Two hundred hubs a year are needed for the main wheels of a 28 kg aircraft. Each carries a foam-filled rubber tyre, 130 x 30 mm, whose inner seat is 62 mm in diameter and 16 mm wide, and runs on two sealed 608 bearings (8 x 22 x 7 mm) with a 4 mm spacer between their inner rings. A hard landing puts about 700 N on the wheel, which then spins at up to 3,700 rpm on wet grass or tarmac.

At 3,700 rpm the tyre seat and both bearings must run true to one axis, so the hub is turned from 6061-T6 aluminium, one side at a time, and anodised black against wet grass. The shoulder between the bearings forces the second clamping, which could put the far seat off the axis. For it the hub is held by its turned flange in soft jaws bored in place, and the second seat must run within 0.02 mm of the first.

The two bearing seats are 21.99 mm, a light press for the 22 mm outer rings. They are plugged while the hub is anodised, as the coat would narrow them by about 0.01 mm and double the press. A shoulder 4 mm wide and 19 mm in bore stands between them. It matches the spacer, so tightening the axle does not load the balls sideways. The middle is 18 mm wide, exactly two bearings and the shoulder, so their outer faces lie flush.

The rim is 22 mm wide, with a 3 mm flange of 70 mm diameter on each side of the tyre's seat, which keeps the bonded tyre from rolling off in a side load. Six 10 mm holes on a 19 mm radius take out weight and still leave 3 mm of metal round the bearings.

The part in FreeCAD (millimetres):

```python
"""Main hub."""

import FreeCAD as App
import Part
from FreeCAD import Vector

HUB_D, HUB_SEAT_D, HUB_W, HUB_FLANGE, HUB_DISH_D, HUB_HOLES, HUB_HOLE_D, HUB_HOLE_R = 70, 62, 22, 3, 54, 6, 10, 19
BEARING_D = 22
BEARING_W = 7
BEARING_SEAT = 21.99
SHORT_SPACER = 4
HUB_CORE = 2 * BEARING_W + SHORT_SPACER

HUB_SHOULDER_D = BEARING_D - 3

half = [(HUB_SHOULDER_D / 2, SHORT_SPACER / 2), (BEARING_SEAT / 2, SHORT_SPACER / 2), (BEARING_SEAT / 2, HUB_CORE / 2 - 0.4), (BEARING_SEAT / 2 + 0.4, HUB_CORE / 2),
        (HUB_DISH_D / 2, HUB_CORE / 2), (HUB_DISH_D / 2 + 2, HUB_W / 2), (HUB_D / 2 - 0.5, HUB_W / 2), (HUB_D / 2, HUB_W / 2 - 0.5),
        (HUB_D / 2, HUB_W / 2 - HUB_FLANGE), (HUB_SEAT_D / 2, HUB_W / 2 - HUB_FLANGE)]
outline = half + [(r, -z) for r, z in half[::-1]]
profile = Part.Face(Part.makePolygon([Vector(r, 0, z) for r, z in outline + outline[:1]]))
hub = profile.revolve(Vector(0, 0, 0), Vector(0, 0, 1), 360)

hole = Part.makeCylinder(HUB_HOLE_D / 2, HUB_W, Vector(HUB_HOLE_R, 0, -HUB_W / 2))
holes = [hole.rotated(Vector(0, 0, 0), Vector(0, 0, 1), i * 360 / HUB_HOLES) for i in range(HUB_HOLES)]

result = hub.cut(holes)
Part.show(result)
```
